Magnetic switches in the cover of an electric cylinder must sense where its carriage is. This part carries two magnets, 4 mm across and 2 thick, one facing each side. The datum is the carriage's flat top, 22.4 mm wide, and its mid-plane.

Two M3 threads, 5.5 mm deep, lie 8.75 mm each side of the middle; their screws also have to close grease holes below. The switches sit 3 mm above the datum in slots whose floors are 15 mm aside, and need the magnet within about 4 mm of the floor. The slots' backs stand 13.7 mm aside, and the cover may bow 1.1 mm inward. Its roof is 10 mm up. The carriage moves at 250 mm/s; there is no other load. 1,000 a year.

The holder must not draw the field away from the switches, so it is aluminium rather than steel. A plain block is enough: 6061 flat bar, sawn and drilled in a jig.

A width of 24 mm puts the magnets' faces 3 mm from the slot floors. It leaves 1.7 mm to the slots' backs, so 0.6 mm remains when the cover bows.

The block is 6 mm high, with the magnets at mid-height, 3 mm up. Their pockets are 4.1 mm across and 2 deep, with room for adhesive, and 0.95 mm of metal stays above and below. M3 x 10 screws then reach 4 mm into the threads.

The magnets sit 6 mm along from the screws. In line with them, the pockets would break into the 3.4 mm screw holes. That makes the block 14 mm long.

The model, in build123d:

```python
"""Magnet holder."""

from build123d import *

CLEARANCE = {2: 2.4, 3: 3.4, 4: 4.5}
ROW_X = 14.75
TURN_R = 3
RETURN_X = ROW_X - 2 * TURN_R
SLOT_Z = 43
CARRIAGE_TOP = 40
HOLDER_W, HOLDER_L, HOLDER_H, HOLDER_SCREW_Y, HOLDER_MAGNET_Y = 24, 14, 6, 4, 10
MAGNET_D, MAGNET_T, GLUE_GAP = 4, 2, 0.1


def facing_side(side, x, y, z):
    """A plane on a side face: +1 is the near side, -1 the far one."""
    return Plane((side * x, y, z), x_dir=(0, side, 0), z_dir=(side, 0, 0))


with BuildPart() as holder:
    Box(HOLDER_W, HOLDER_L, HOLDER_H, align=(Align.CENTER, Align.MIN, Align.MIN))
    with Locations((-RETURN_X, HOLDER_SCREW_Y), (RETURN_X, HOLDER_SCREW_Y)):
        Hole(CLEARANCE[3] / 2)
    with Locations(*[facing_side(s, HOLDER_W / 2, HOLDER_MAGNET_Y, SLOT_Z - CARRIAGE_TOP) for s in (-1, 1)]):
        Hole((MAGNET_D + GLUE_GAP) / 2, MAGNET_T)

result = holder.part
```
